Two driven wheels move a light mop robot over wet tile, laminate and vinyl, and this is their running surface. The PP wheel rim is 29 mm in diameter and 8 mm wide, with a bead round its middle that stands 0.6 mm proud. The axle runs 17.5 mm above the floor.

Each wheel bears about 2.6 to 3.2 N. It has to hold a friction of 0.4 on a damp floor, because the turning pad keeps trying to twist the robot round. At a wall both wheels skid on purpose, with up to 0.055 N m each, and nothing may creep or peel off the rim. It must not mark the floor, and detergent is always present. At two per robot we need 200,000 a year.

Grip on a wet floor at barely 3 N of load calls for a soft surface. TPE of 55 Shore A gives it, and it bonds to PP when injected over the rim, so there is no glue and no stretching on. The rim's bead keys it sideways as well. Skidding pulls with 0.055/0.0175 = 3.1 N, spread over the whole bonded rim.

The rim and the axle's height leave 3 mm of thickness. The tread is crowned by 0.1 mm in radius and its edges are rounded by 1 mm, so the middle of the tyre bears first.

Water has to get out from under it. Each side has 24 grooves, 2 mm wide and 0.8 mm deep, open toward the side. The two rows are staggered by half a pitch, so there is never a groove on both sides at once and the wheel runs smoothly. Between them a 1.2 mm band stays unbroken.

The part in build123d (millimetres):

```python
"""Tyre."""

from math import cos, radians, sin, tan
from build123d import *

def polar(r, angle, centre=(0, 0)):
    return centre[0] + r * cos(radians(angle)), centre[1] + r * sin(radians(angle))


def circle_of(r, count, first=0):
    return [polar(r, first + 360 * k / count) for k in range(count)]


DRAFT = 0.75
WHEEL_D = 35
WHEEL_W = 8
TYRE_T = 3
TREADS = 24
ABOVE = (Align.CENTER, Align.CENTER, Align.MIN)


def anticlockwise(points):
    area = sum(a[0] * b[1] - b[0] * a[1] for a, b in zip(points, [*points[1:], points[0]]))
    return list(points) if area > 0 else list(points)[::-1]


def outline(points, plane=Plane.XY):
    """A closed sketch through the points; a third number rounds that corner."""
    with BuildSketch(plane) as sketch:
        Polygon(*[p[:2] for p in anticlockwise(points)], align=None)
        for x, y, radius in (p for p in points if len(p) == 3):
            fillet(sketch.vertices().sort_by_distance((x, y, 0))[0], radius)
    return sketch.sketch


def turned(section, mode=Mode.ADD, start=0, arc=360):
    """Revolves a section of (radius, height) points about z."""
    return revolve(outline(section, Plane.XZ.rotated((0, 0, start))), Axis.Z, arc, mode=mode)


def posts(spots, root, tip, d, mode=Mode.ADD, draft=DRAFT):
    """Round bosses or cored holes, d across at the tip and wider at the root by the draft."""
    wide, high = d + 2 * abs(tip - root) * tan(radians(draft)), abs(tip - root)
    lower, upper = (wide, d) if tip > root else (d, wide)
    with Locations([(x, y, min(root, tip)) for x, y in spots]):
        return Cone(lower / 2, upper / 2, high, align=ABOVE, mode=mode)


def tyre_seat():
    """The wheel's rim from one side to the other, with a bead that keys the tyre."""
    r, half = WHEEL_D / 2 - TYRE_T, WHEEL_W / 2
    return [(r - 0.1, -half), (r, -1), (r + 0.6, -0.6), (r + 0.6, 0.6), (r, 1), (r - 0.1, half)]


r, half = WHEEL_D / 2, WHEEL_W / 2
with BuildPart() as tyre:
    turned([*tyre_seat(), (r - 0.1, half, 1), (r, 0), (r - 0.1, -half, 1)])
    for side in (1, -1):  # two staggered rows of tread grooves
        posts(circle_of(r + 0.2, TREADS, 90 / TREADS * side), side * half, side * 0.6, 2, Mode.SUBTRACT, 1.5)

result = tyre.part
```
